Design the shaft that carries and turns one drive wheel of a 160 kg robot; 60 are needed a year. Measure outward from the gearbox's inner face. The gearbox's hollow output has a 20 mm bore from 0 to 64, with a 6 x 6 x 22 key centred at 32, and must float on the shaft. Two 6004 bearings with a spacer between them fill 67 to 99, and they alone locate the shaft endways. The aluminium wheel hub has a 20 mm bore from 110 to 140 and a like key centred at 125; it must come off outward. The tyre's middle is at 130. Worst loads are 785 N radial, 470 N sideways at the tread, 75 mm from the axis, and 32 N m of torque.

The bearings must locate the shaft and the hub must come off, so one collar does both jobs. It is 26 mm across and fills the 11 mm between bearings and hub. The outer bearing's inner ring rests on one side and the hub is drawn against the other. A circlip in a 19 mm groove closes the inner end of the bearing stack. Nothing holds the gearbox's output to the shaft endways, so it floats on its key.

The shaft is C45, turned in two chuckings, with milled keyways, then blackened. It ends 1 mm short of the hub's outer face, so that a cap on the M8 thread presses on the hub and not on the shaft.

Bending at the outer bearing is (785 N x 37 mm + 470 N x 75 mm) / 785 mm³ = 82 MPa, and torsion adds 20 MPa of shear; C45 bears both. The key stands 2.5 mm out of the shaft and presses the hub's keyway with 3,200 N / (16 x 2.5 mm²) = 80 MPa, which aluminium bears.

The model, in CadQuery:

```python
"""Axle. Its z runs outward from the shaft's inner end, which lies 1 mm inward of the gearbox's inner face.
The sizes whose names end in _X are measured from the robot's middle, 80 mm inward of that face."""

import cadquery as cq

UP = (0, 0, 1)
RIGHT = (1, 0, 0)
PITCH = {3: 0.5, 4: 0.7, 5: 0.8, 6: 1, 8: 1.25, 12: 1.75}
LEAD_IN = 0.5
WHEEL_W = 40
TRACK = 420
HUB_T = 30
WHEEL_X = (TRACK - WHEEL_W) / 2
AXLE_D = 20
KEY = 6
KEY_L = 22
KEY_SEAT = 3.5
BEARING_W = 12
BEARING_GAP = 8
PILOT = 3
CIRCLIP_GROOVE = (19, 1.3)
ROCKER_X = 144
BEARING_X = (ROCKER_X + PILOT, ROCKER_X + PILOT + BEARING_W + BEARING_GAP)
GEARBOX = 64
AXLE_X, AXLE_CENTRE = ROCKER_X - GEARBOX - 1, 5
KEY_X = (ROCKER_X - GEARBOX / 2, WHEEL_X + HUB_T / 2)


def tap(part, size, depth):
    """Blind tapped hole in the top face, drilled three pitches deeper than the thread."""
    return (
        part.faces(">Z").workplane().hole(size, depth)
        .faces(">Z").workplane().hole(round(size - PITCH[size] + 0.01, 1), depth + 3 * PITCH[size])
    )


AXLE_L = WHEEL_X + HUB_T - 1 - AXLE_X


def axle_blank():
    r, collar, centre = AXLE_D / 2, (BEARING_X[1] + BEARING_W - AXLE_X, WHEEL_X - AXLE_X), AXLE_CENTRE / 2
    return (
        cq.Workplane("XZ")
        .polyline([
            (0, centre), (centre, 0), (r - 1, 0), (r, 1), (r, collar[0]), (13, collar[0]), (13, collar[1]),
            (r - 0.01, collar[1]), (r - 0.01, AXLE_L - 1), (r - 1, AXLE_L), (0, AXLE_L),
        ])
        .close()
        .revolve(360, (0, 0, 0), (0, 1, 0))
    )


def make_axle():
    r = AXLE_D / 2
    keyways = (
        cq.Workplane(cq.Plane(origin=(r - KEY_SEAT, 0, 0), xDir=UP, normal=RIGHT))
        .pushPoints([(x - AXLE_X, 0) for x in KEY_X])
        .slot2D(KEY_L, KEY)
        .extrude(4)
    )
    groove = (
        cq.Workplane("XY", origin=(0, 0, BEARING_X[0] - AXLE_X - CIRCLIP_GROOVE[1]))
        .circle(AXLE_D / 2 + 1)
        .circle(CIRCLIP_GROOVE[0] / 2)
        .extrude(CIRCLIP_GROOVE[1])
    )
    part = tap(axle_blank().cut(keyways).cut(groove), 8, 16)
    return part.faces(">Z").edges(cq.selectors.RadiusNthSelector(0)).chamfer(LEAD_IN)


result = make_axle()
```
